Operators stand in front of a sliding arm's belt drive, so it needs a guard at the front, below and at the right.

Datum: the end of the left pin; x right, z up. All pins end in one plane, 35 in front of the drive plate.
- M6 threads in the pin ends at x = 0 and 166.5.
- Rollers of radius 16 at x = 93.5 and 166.5; pulley rim of radius 21.5 at (130, −30).
- The belt runs level, its underside at z = 16, and leaves to the right. Cover its run-in from x = −90.
- The arm's underside passes at z = 22. Belt clamps under it pass 2.5 behind the pins' plane; when the arm overruns, one comes in from the left, as far as x = −58 with the arm's buffer squeezed flat.

It must come off without disturbing the rollers. Expect a hand to lean on it. 120 a year.

A flat front on the pin ends covers the drive, and two M6 screws release it while the rollers stay on their pins. It is 3 mm 5052, laser-cut, stiff enough for a leaning hand.

The front reaches from x = −98 to 190. Its top at z = 19 hides the belt and leaves 3 mm to the arm. Its back lies on the pins' plane, 2.5 clear of the belt clamps.

Two flanges are folded back, at the bottom and at the right. They are 34 deep over the front sheet, which leaves 4 mm to the drive plate. The lower one clears the pulley's rim by 6.5 mm and the right one clears the roller by 4.5. The right flange stops at z = 13, so the belt leaves 3 mm above it.

The left stays open, since a belt clamp comes in there when the arm overruns. With nothing more, a hand could come in there too: the way in is 35 deep, and the left roller, where the belt runs in, is only 175 from the edge. So a third guard stands inside, with its right face at x = −20: a plate of the same sheet, welded to the back of the front and to the lower flange after bending, in short runs from the left. It stands 31 deep, like the flanges, and reaches from the lower flange up to z = 13. The drive plate begins at x = −30 and so closes the back there, and the clamp stops 35 short of the guard. Above the guard 9 mm are left to the arm, and the roller lies 97 further in, beyond a finger's reach.

The model, in build123d:

```python
"""Apron."""

import math
from functools import cache
from build123d import *

X, Y, Z = Vector(1, 0, 0), Vector(0, 1, 0), Vector(0, 0, 1)
CUT = Mode.SUBTRACT
CLEAR = {3: 3.4, 4: 4.5, 5: 5.5, 6: 6.6, 8: 9}
BELT_PITCH = 5
BELT_T = 2
BELT_CORD = 0.57
LIFT_TEETH, SMALL_TEETH, LARGE_TEETH = 30, 24, 40
LIFT_R, SMALL_R, LARGE_R = (round(n * BELT_PITCH / math.tau - BELT_CORD, 1) for n in (LIFT_TEETH, SMALL_TEETH, LARGE_TEETH))
ARM = 50
ARM_Z = 1317
ARM_BOTTOM = ARM_Z - ARM / 2
PAD_T = 4
ARM_BELT_Z = ARM_BOTTOM - PAD_T - BELT_T
PULLEY_AT, ROLLER_R = (148, 1240), 16
ROLLER_Z = ARM_BELT_Z - ROLLER_R
ROLLER_X = [PULLEY_AT[0] + s * (SMALL_R + BELT_T + ROLLER_R) for s in (-1, 1)]
APRON_X, APRON_Z, APRON_T, APRON_D, APRON_POST_X = (-80, 208), (1209, 1289), 3, 34, 18
APRON_GUARD_X, APRON_GUARD_TOP, APRON_GUARD_NOTCH = -5, 13, 4  # the inner guard: left face, height over the rollers' axes, and the corner cut off to clear the bend


def aim(point, way=Z, x=None):
    """A place at point, with its z along way."""
    return Location(Plane(origin=point, z_dir=way, x_dir=x if x is not None else Y if abs(way.X) > 0.1 else X))


def outline(corners, radius=0, plane=Plane.XY):
    """A polygon as a sketch, with all its corners rounded by radius."""
    turning = sum(a[0] * b[1] - a[1] * b[0] for a, b in zip(corners, corners[1:] + corners[:1]))
    with BuildSketch(plane) as sketch:
        Polygon(*(corners if turning > 0 else corners[::-1]), align=None)
        if radius:
            fillet(sketch.vertices(), radius)
    return sketch.sketch


def bend_of(t):
    """Inside radius and k factor; thick 5052-H32 takes 1.5 t."""
    return (1.5 * t, 0.43) if t > 3 else (t, 0.38)


def setback(t):
    """The outside radius: a square bend starts so far from the flange's outside."""
    return bend_of(t)[0] + t


def allowance(t):
    """Length in the flat of a square bend."""
    radius, k = bend_of(t)
    return math.pi / 2 * (radius + k * t)


def unfolded(face, height, t):
    """Where a flange's point lies in the flat: the flange's outside stands at face, the point so high above the sheet's underside."""
    return face + height - 2 * setback(t) + allowance(t)


def fold(flat, t, bends):
    """Sheet metal from its flat pattern. Each bend (way, face) turns up a flange whose outside stands at face along way."""
    base, outside = flat, setback(t)
    for way, face in bends:
        hinge = aim(way * (face - outside), Z, way)
        beyond = (hinge.inverse() * flat) & outline([(0, -2000), (2000, -2000), (2000, 2000), (0, 2000)])
        zone = outline([(-1, -2000), (allowance(t), -2000), (allowance(t), 2000), (-1, 2000)])
        span = (beyond & zone).bounding_box()
        edge = outline([(span.min.Y, 0), (span.max.Y, 0), (span.max.Y, t), (span.min.Y, t)], plane=Plane.YZ)
        add(hinge * revolve(edge, Axis((0, 0, outside), -Y), 90, mode=Mode.PRIVATE))
        add(hinge * aim((outside, 0, outside - allowance(t)), -X, Z) * extrude(beyond - zone, t, dir=Z, mode=Mode.PRIVATE))
        base -= hinge * beyond
    extrude(base, t, dir=Z)


def apron_flat():
    """Seen from inside, y downward from the rollers' axes; x = 0 lies 18 left of the left pin, and z = 0 on the front's outer face. Its two flanges guard the pulley from below and from the right."""
    t, (left, right), (bottom, top) = APRON_T, APRON_X, (ROLLER_Z - z for z in APRON_Z)
    x, y, u, v = right - 2 * t, bottom - 2 * t, unfolded(right, APRON_D, t), unfolded(bottom, APRON_D, t)
    blank = outline([(left, top), (x, top), (x, top + 2 * t), (u, top + 2 * t), (u, y), (x, y), (x, v), (left, v)])
    with BuildSketch() as flat:
        add(blank)
        with Locations((APRON_POST_X, 0), (ROLLER_X[1], 0)):
            Circle(CLEAR[6] / 2, mode=CUT)
    return flat.sketch, t, [(Y, bottom), (X, right)]


@cache
def make_apron():
    """A third guard, welded in behind the front, stops a hand that comes in at the open left end."""
    flat, t, notch = apron_flat(), APRON_T, APRON_GUARD_NOTCH
    top, floor = -APRON_GUARD_TOP, ROLLER_Z - APRON_Z[0] - t
    guard = [(top, t), (floor - notch, t), (floor, t + notch), (floor, APRON_D), (top, APRON_D)]
    with BuildPart() as part:
        fold(*flat)
        extrude(outline(guard, plane=Plane.YZ.offset(APRON_GUARD_X)), t)
    return part.part


result = make_apron()
```
